- One third of the top skin of a three-cornered sliding base. Ribs and rims are welded under it, and its two neighbours along its seams.
- Datum: the base's centre, with x toward the corner. The corner face lies at x = 1,240. The two side faces lie 835 mm from the centre and run at 30 degrees to x. The seams run to their middles, at 60 degrees to x.
- A joint block is held from below by four M12 screws at (1,175, ±150), (1,150, 0) and (1,185, 0). It takes two actuators at 48 degrees to the deck, 15 kN each in work and up to 24 kN at an end stop.
- A third actuator's bracket is welded on top, at x = 390 to 550 and y = 0 to 145. It is pushed and pulled along y, 100 mm above the deck, with 21 kN in work and up to 85 kN at an end stop. A fender post and a wall for a tray are welded on top too.
- Four bosses welded underneath, at (965, ±100) and (1,175, ±100), carry the unit with the air pads.
- Lifting gear uses M8 threads at (1,217, ±55), (1,217, ±105), (1,185, ±240), (1,060, ±275) and (935, ±275).
- A 10 mm key must reach the studs below at (1,070, ±174).
- Five hoses and leads pass down at (860, 0), in a grommet for a 50 mm hole.
- 18 a year.

Both actuators together lift or press with up to 2 x 24 x sin 48° = 36 kN. The third one tilts its bracket, which stands over ribs, with up to 85 x 0.1 = 8.5 kN m. The ribs underneath take the bending, so this piece works as a skin and can be plain plate: 10 mm of S355, which welds readily to them. It weighs about 86 kg.

The laser cuts the five-sided outline and every hole in one go, so the holes for the block, the keys and the lifting gear all keep their places to each other. Only the ten M8 threads need a second step. In 10 mm of steel they have 1.25 diameters of thread, so no nuts or bosses are needed.

The joint block's holes are 13.5 mm, to let it shift a little on the welded base. The key holes are 20 mm, which passes a 10 mm hexagon key with room to find its socket.

CAD program (FreeCAD, mm):

```python
"""Deck. A third of the deck"""

import math

import FreeCAD as App
import Part
from FreeCAD import Vector

SIDES = (-1, 1)
CLEAR = {3: 3.4, 5: 5.5, 6: 6.6, 8: 9, 10: 11, 12: 13.5, 20: 22}
CORNER_R, SIDE_R = 1240, 835
CORNER_HALF = (2 * SIDE_R - CORNER_R) / math.sqrt(3)
PLATE = 10
HOSE_R, HOSE_HOLE = 860, 50
BLOCK_SCREWS = [(1175, -150), (1150, 0), (1185, 0), (1175, 150)]
DECK_SCREWS = [(x, s * y) for x, y in ((1217, 55), (1217, 105), (1185, 240), (1060, 275), (935, 275)) for s in SIDES]  # M8 threads for the lifting gear, drawn at their full size
UNIT_R = 1070
PAD_Y = 174
STUD_ACCESS = 20


def plate(points, thickness, *drilled):
    """A flat piece with through holes, given as (places, diameter)."""
    corners = [Vector(x, y, 0) for x, y in points]
    face = Part.Face(Part.makePolygon(corners + corners[:1]))
    holes = [Part.makeCylinder(d / 2, thickness + 2, Vector(x, y, -1)) for places, d in drilled for x, y in places]
    return face.extrude(Vector(0, 0, thickness)).cut(holes)


PADS = [(0, s * PAD_Y) for s in SIDES]

seam = (SIDE_R * math.cos(math.radians(60)), SIDE_R * math.sin(math.radians(60)))

result = plate([(0, 0), (seam[0], -seam[1]), (CORNER_R, -CORNER_HALF), (CORNER_R, CORNER_HALF), seam], PLATE,
               (BLOCK_SCREWS, CLEAR[12]), (DECK_SCREWS, 8), ([(HOSE_R, 0)], HOSE_HOLE), ([(UNIT_R + x, y) for x, y in PADS], STUD_ACCESS))
Part.show(result)
```
